- Presses the port edge of a boat's hatch evenly onto its seal, and shields the gap below from spray.
- Datum: X from the bow tips, Y from the centreline (port negative), Z from the hatch's flat top.
- Hatch: 3.5 mm plastic with its edge at Y −133. The top is level to X 1104, then rolls down on a 200 mm radius through 15° and runs on straight.
- M4 screws go down, and one guide stud (X 833) comes up, at Y −116: X 505, 688, 833, 871 and 1054.
- Seal: a sponge beside the screws pushes up with about 0.5 N per mm of length.
- Land under the hatch: top at Z −7.65, edge at Y −125, sloping outward below at 55°. The deck at its foot rises to Z −14.5 at its highest.
- Cross bars lie on the hatch out to Y −116, at X 440 to 460 and X 1195 to 1215.
- Salt spray and knocks from handling. Five a year.

Between screws 183 mm apart the sponge lifts with 0.5 N/mm. A flat 25 × 2 mm strip would bow about 6 mm by itself (5wL⁴/384EI, I = 17 mm⁴). An angle of 25 × 15 × 2 mm has I = 1,345 mm⁴ and bows 0.08 mm. Its hanging leg also covers the gap, ending about 5 mm below the top of the land and still clear of the sloping side. It ends 1.5 mm above the deck at the closest, so it can't be much deeper.

Aluminium 6063 angle is stock, needs no tool beyond a bending form, and is painted against salt. The aft end is bent to follow the hatch: 202 mm radius at the heel, through 15°. The leg stands 0.6 mm off the hatch's edge, so the rail drops on without being forced.

It runs from X 490 to 1189. Its inner edge is at Y −110.6, so about 6 mm more aft would run into the tail's cross bar. Five 4.5 mm holes take the screws and the stud.

The model, in OpenSCAD:

```openscad
// Port rail. Z is from the boat's flat bottoms here, so the hatch's flat top lies at HATCH_Z, 153.65.

$fn = 96;

GLUE = 0.15;
COAMING_Z = 146;
SPACER_H = 4;
HATCH_T = 3.5;  // thickness of the hatch
HATCH_Y = 133;
HATCH_Z = COAMING_Z + GLUE + SPACER_H + HATCH_T;
// the hatch rolls down over the aft deck
TAIL_X = 1104;
TAIL_R = 200;
TAIL_FALL = 15;
RAIL_X = [490, 1189];
RAIL_W = 25;
RAIL_H = 15;
RAIL_T = 2;
RAIL_PLAY = 0.6;
RAIL_SCREWS_X = [for (k = [0:3]) 505 + k * 183];
RAIL_SCREW_Y = 116;
GUIDE_X = 833;
CLEAR_M4 = 4.5;

RAIL_HOLES_X = concat(RAIL_SCREWS_X, [GUIDE_X]);
RAIL_HEEL_Y = HATCH_Y + RAIL_PLAY + RAIL_T;

ARC_STEPS = 24;
eps = 0.1;

// Heel of a side rail in side view, depth below its top: level, then rolled with the hatch.
function rail_path(depth = 0) =
    let (
        radius = TAIL_R + RAIL_T - depth,
        centre = [TAIL_X, HATCH_Z - TAIL_R],
        rolled = centre + radius * [sin(TAIL_FALL), cos(TAIL_FALL)],
        straight = (RAIL_X[1] - TAIL_X - (TAIL_R + RAIL_T) * sin(TAIL_FALL)) / cos(TAIL_FALL),
        end = rolled + straight * [cos(TAIL_FALL), -sin(TAIL_FALL)]
    )
    concat(
        [[RAIL_X[0], HATCH_Z + RAIL_T - depth]],
        [for (i = [0:ARC_STEPS])
            let (a = TAIL_FALL * i / ARC_STEPS)
            centre + radius * [sin(a), cos(a)]],
        [end]
    );

function reversed(points) = [for (i = [len(points) - 1:-1:0]) points[i]];

// Strip along the rail's path, from the heel inwards by width and down by depth.
module rail_strip(width, depth) {
    translate([0, width - RAIL_HEEL_Y, 0])
        rotate([90, 0, 0])
            linear_extrude(width)
                polygon(concat(rail_path(), reversed(rail_path(depth))));
}

difference() {
    union() {
        rail_strip(RAIL_W, RAIL_T);
        rail_strip(RAIL_T, RAIL_H);
    }
    for (x = RAIL_HOLES_X)
        translate([x, -RAIL_SCREW_Y, HATCH_Z - eps])
            cylinder(d = CLEAR_M4, h = RAIL_T + 2 * eps);
}
```
